A battery pack lies in the box of a robot that is carried by drone and shaken by the wind. This part keeps the pack from striking anything sideways. The datum is the pack's centre, seen from above.

- Pack: 146 × 68, 66 high, 1.25 kg, in a shrink sleeve that must not chafe.
- Box: inside 170 × 85, with a post in each corner that takes 7 of the length and 9 of the width.
- Four hexagonal metal pillars, 5.5 across flats, stand at (±80, ±24.5).
- Two leads rise past the pack, 2 mm thick at (80, -10.5) and 1.8 mm at (65, 39). They are already in place when the pack goes in from above.
- The pack is held vertically by other parts.
- -10 to +60 °C.
- One per robot, 150 a year.

The pack has 12 mm of room at its ends and 8.5 at its sides, but the pillars come within 4 mm of it. A soft ring that fills the space all round holds it better than separate blocks, and cannot be left out on one side.

I cut it from 12 mm closed-cell silicone sponge. The opening is 144 × 66, 1 mm under the pack on each side, so the collar stretches on and stays put while the pack is lowered in. Its outside follows the box's hollow round the corner posts.

Notches open to the outside let it slide down past what already stands there: 6.5 wide at the four pillars and 4 wide at the two leads. Behind each pillar notch some foam is left, so the pack never meets metal. The profile is the same through the whole thickness, so a laser cuts it in one pass.

CAD program (CadQuery, mm):

```python
"""Battery collar."""

import cadquery as cq

CARRIAGE_Y = (33, 56)
BOX_L = 180
BOX_W = 91
BOX_Y = CARRIAGE_Y[0] - BOX_W / 2
WALL_END = 5
WALL_LONG = 3
POST = 12
AERIAL_AT = (65, 25)
DOWN_POD_AT = (57, -23)
BATTERY = (146, 68, 66)
COLLAR_T = 12
COLLAR_GRIP = 1
PILLARS = [(x * 80, BOX_Y + y * 24.5) for x in (1, -1) for y in (1, -1)]

BOX_BACK = BOX_Y + BOX_W / 2


def block(length, width, radius):
    """A collar-thick block about the pack's centre, with rounded upright edges."""
    return (
        cq.Workplane("XY", origin=(0, BOX_Y, 0))
        .rect(length, width)
        .extrude(COLLAR_T)
        .edges("|Z")
        .fillet(radius)
    )


def box_room():
    """The shell's hollow, between its four screw posts."""
    x, y = BOX_L / 2 - POST, BOX_W / 2 - POST
    return (
        block(BOX_L - 2 * WALL_END, 2 * y, 1)
        .union(block(2 * x, BOX_W - 2 * WALL_LONG, 1))
        .edges("|Z")
        .edges(cq.selectors.BoxSelector((-x - 1, BOX_Y - y - 1, 0), (x + 1, BOX_Y + y + 1, COLLAR_T)))
        .fillet(3.5)
    )


RISERS = [(80, DOWN_POD_AT[1]), (AERIAL_AT[0], BOX_BACK - WALL_LONG - 3.5)]  # where the leads of ground camera and aerial pass the pack


def notch(spot, width, angle=0):
    """A slot that starts round the spot and runs out through the collar's edge."""
    return (
        cq.Workplane("XY")
        .center(POST / 2, 0)
        .slot2D(POST + width, width)
        .extrude(COLLAR_T)
        .rotate((0, 0, 0), (0, 0, 1), angle)
        .translate((*spot, 0))
    )


def battery_collar():
    """Keeps the pack off the walls and pillars; it is notched for these and for the leads.

    The pack's centre lies at (0, BOX_Y), which is (0, -12.5), and not at the origin.
    """
    collar = box_room().cut(block(BATTERY[0] - 2 * COLLAR_GRIP, BATTERY[1] - 2 * COLLAR_GRIP, 1))
    for spot in PILLARS:
        collar = collar.cut(notch(spot, 6.5, 0 if spot[0] > 0 else 180))
    return collar.cut(notch(RISERS[0], 4)).cut(notch(RISERS[1], 4, 90))


result = battery_collar()
```
